This is the last gear in the shoulder and elbow of an underwater arm. Lengths are along the shaft from the link's middle plane.

- Pinion: module 0.8, 17 teeth, 20°, case-hardened, 25.2 mm away, from 4.1 to 11.4.
- Shaft: 15 mm diameter, with a 20 mm shoulder at −6.1 and a 5 × 12 mm key centred on 0, whose top edges have 0.4 mm chamfers.
- A bearing boss, 22 mm across, surrounds the shaft from 6.2 outwards.
- A worm wheel, 26.4 mm across, turns on the pinion's axis from −3 to 3. Under the output gear's teeth, its 16 mm hub reaches up to 4.1 and the fixed worm frame up to 4.
- Room: 19.5 mm radius; cover at 11.5.
- Torque: 8 N m rated, 9.5 peak, knocks of 20.
- Greased and dry. 20 a year.

The pinion asks for 46 teeth of module 0.8, and they must lie where the bearing boss already is. So the rim reaches round the boss: a 23 mm recess clears it by 0.5 mm all round. The hub stays between the bearings, 12.2 mm long, and uses the full length of the key.

The worm wheel leaves the hub a radius of 12 mm. It gets 11.6, which leaves 1.6 mm of metal at the keyway's corners. That thin bridge has to stay tough. Only the rim is case-hardened, and the keyway is broached with 0.6 mm corner radii, which the key's chamfers clear.

At 9.5 N m the key bears about 1140 N on 7 × 1.6 mm, or 100 MPa. The 7 mm wide teeth carry 520 N, about 230 MPa at the root, and twice that in a knock: 16MnCr5 has room for both. The blank is turned and hobbed, and the bore ground after hardening.

CAD program (build123d, mm):

```python
"""Output gear."""

import math
from collections import namedtuple
from functools import cache
from build123d import *

CLEARANCE = {2: 2.4, 2.5: 2.9, 3: 3.4, 4: 4.5}  # ISO 273 medium
SINK = 2.24  # ISO 10642 head, in screw diameters
LEAD_IN = 0.4
SEAL_LEAD = (1.4, 1.2)  # lead-in of a bore for an O-ring in a groove, which stands 0.7 over its shaft's diameter: how much wider the mouth is, and its length
KEYS = {3: (1.8, 1.4), 4: (2.5, 1.8), 5: (3, 2.3)}  # DIN 6885: depth in shaft and hub
Hole = namedtuple("Hole", "kind at way d depth blind pitch", defaults=(False, 0))
Section = namedtuple("Section", "outside inside edge", defaults=((), LEAD_IN))
PLUS_Z = (0, 0, 1)
SIDES = (-1, 1)


def polar(radius, angle):
    return radius * math.cos(math.radians(angle)), radius * math.sin(math.radians(angle))


BACKLASH = 0.1
WHEEL_HUB = 6.1
SHAFT_D = 12
SPUR_MODULE = 0.8
OUTPUT_TEETH = 46
SPUR_FACE = (4.3, 11.3)
SPUR_BACKLASH = 0.04
COVER_BOSS = 22
CROSS_D = 15
CROSS_KEY = (5, 12)
OUTPUT_CORNER = 0.6


def outline(*corners):
    """A polygon; a third number rounds that corner."""
    with BuildSketch() as sketch:
        Polygon(*[c[:2] for c in corners], align=None)
        for corner in corners:
            if len(corner) > 2 and corner[2]:
                fillet(sketch.vertices().sort_by_distance((*corner[:2], 0))[0], corner[2])
    return sketch.sketch


def rect(x0, x1, y0, y1, radius=0):
    return outline((x0, y0, radius), (x1, y0, radius), (x1, y1, radius), (x0, y1, radius))


def disc(d, x=0, y=0):
    with BuildSketch() as sketch, Locations((x, y)):
        Circle(d / 2)
    return sketch.sketch


def track(front, back, side, corner):
    return rect(front, back, -side, side, corner)


def along_z(sketch, z0, z1, mode=Mode.ADD):
    extrude(Pos(0, 0, z0) * sketch, amount=z1 - z0, dir=PLUS_Z, mode=mode)


def half_section(section):
    """Radius against z of a turned piece, with a chamfer on each end of its outside and its bore."""
    def broken(corners, sign):
        corners = [(c[0] / 2, *c[1:]) for c in corners]
        for end, way in ((0, 1), (-1, -1)):
            here, beside = corners[end], corners[end + way]
            if section.edge and len(here) == 2 and abs(here[0] - beside[0]) < 1e-6:
                pair = [(here[0] - sign * section.edge, here[1]), (here[0], here[1] + way * section.edge)]
                corners = pair + corners[1:] if way > 0 else corners[:-1] + pair[::-1]
        return corners
    outside = broken(section.outside, 1)
    inside = broken(section.inside, -1) if section.inside else [(0, outside[0][1]), (0, outside[-1][1])]
    corners = outside + inside[::-1]
    return outline(*[c for c, before in zip(corners, corners[-1:] + corners) if math.dist(c[:2], before[:2]) > 1e-6])


def turned(section, mode=Mode.ADD):
    revolve(Plane.XZ * half_section(section), Axis.Z, mode=mode)


def pilot_depth(hole):
    """How deep the tapping drill goes, to its full diameter."""
    return hole.depth + 2 * hole.pitch


def hole_cutter(hole):
    r, deep = hole.d / 2, hole.depth
    corners = [(r, 0), (r, deep)]
    if hole.kind == "sink":
        r = CLEARANCE[hole.d] / 2
        corners = [(SINK * hole.d / 2, 0), (r, SINK * hole.d / 2 - r), (r, deep)]
    elif hole.kind in ("ream", "bore", "mouth"):
        corners = [(r + 0.3, 0), (r, 0.3), (r, deep)]
    elif hole.kind == "lead":
        corners = [(r + SEAL_LEAD[0] / 2, 0), (r, deep)]
    elif hole.kind == "tap" and hole.blind:
        r, deep = (hole.d - hole.pitch) / 2, pilot_depth(hole)
        corners += [(r, hole.depth), (r, deep)]
    point = deep + r * math.tan(math.radians(20)) * (hole.blind and hole.kind != "bore")
    face = Face(Wire.make_polygon([(x, 0, z) for x, z in [(0, 0), *corners, (0, point)]]))
    return Plane(hole.at, z_dir=hole.way) * Solid.revolve(face, 360, Axis.Z)


def drill(holes):
    add([hole_cutter(hole) for hole in holes], mode=Mode.SUBTRACT)


def keyway(width, z0, z1, d=SHAFT_D, corner=0, coat=0):
    along_z(track(0, d / 2 + KEYS[width][1], (width + coat) / 2, corner), z0, z1, Mode.SUBTRACT)


def flank(module, teeth, radius, backlash):
    """Half the angle that a 20 degree involute tooth spans at a radius."""
    def involute(a):
        return math.tan(a) - a
    pitch, pressure = module * teeth / 2, math.radians(20)
    base = pitch * math.cos(pressure)
    return math.degrees((math.pi * module / 2 - backlash) / (2 * pitch) + involute(pressure) - involute(math.acos(min(base / radius, 1))))


def gear_wire(module, teeth, backlash):
    """Involute teeth, the first one on +x."""
    pitch = module * teeth / 2
    root, tip = pitch - 1.25 * module, pitch + module
    start = max(root, pitch * math.cos(math.radians(20)))
    edges = []
    for k in range(teeth):
        middle = 360 * k / teeth
        up, down = [[polar(r, middle + s * flank(module, teeth, r, backlash)) for r in (start, (start + tip) / 2, tip)] for s in SIDES]
        foot = flank(module, teeth, start, backlash)
        feet = [polar(root, middle - foot), polar(root, middle + foot), polar(root, middle + 360 / teeth - foot)]
        edges += [Edge.make_three_point_arc(*up), Edge.make_line(up[2], down[2]), Edge.make_three_point_arc(*down[::-1]), Edge.make_line(feet[1], feet[2])]
        if start > root:
            edges += [Edge.make_line(feet[0], up[0]), Edge.make_line(down[0], feet[1])]
    return Wire(edges)


def cut_teeth(module, teeth, z0, z1, backlash=BACKLASH):
    along_z(Face(gear_wire(module, teeth, backlash)), z0, z1)


OUTPUT_HUB, OUTPUT_RECESS = 23.2, COVER_BOSS + 1
OUTPUT_DISH = [(OUTPUT_RECESS, WHEEL_HUB, OUTPUT_CORNER), (OUTPUT_RECESS, SPUR_FACE[1])]


@cache
def make_output_gear():
    """Keyed on the cross shaft against its shoulder, a slip fit set with retaining compound, so that the hub is free of hoop stress. Only the rim,
    which reaches round the cover's boss, is case-hardened; the hub, between the two bushes, stays tough and bears 120 MPa over the keyway at 20 N m."""
    with BuildPart() as wheel:
        cut_teeth(SPUR_MODULE, OUTPUT_TEETH, *SPUR_FACE, SPUR_BACKLASH)
        along_z(disc(OUTPUT_HUB), -WHEEL_HUB, SPUR_FACE[0])
        fillet(wheel.edges().filter_by(GeomType.CIRCLE).sort_by_distance((0, 0, SPUR_FACE[0]))[0], OUTPUT_CORNER)
        turned(Section(OUTPUT_DISH, edge=0), Mode.SUBTRACT)
        drill([Hole("bore", (0, 0, -WHEEL_HUB), PLUS_Z, CROSS_D, 2 * WHEEL_HUB)])
        keyway(CROSS_KEY[0], -WHEEL_HUB, WHEEL_HUB, CROSS_D, OUTPUT_CORNER)
    return wheel.part


result = make_output_gear()
```
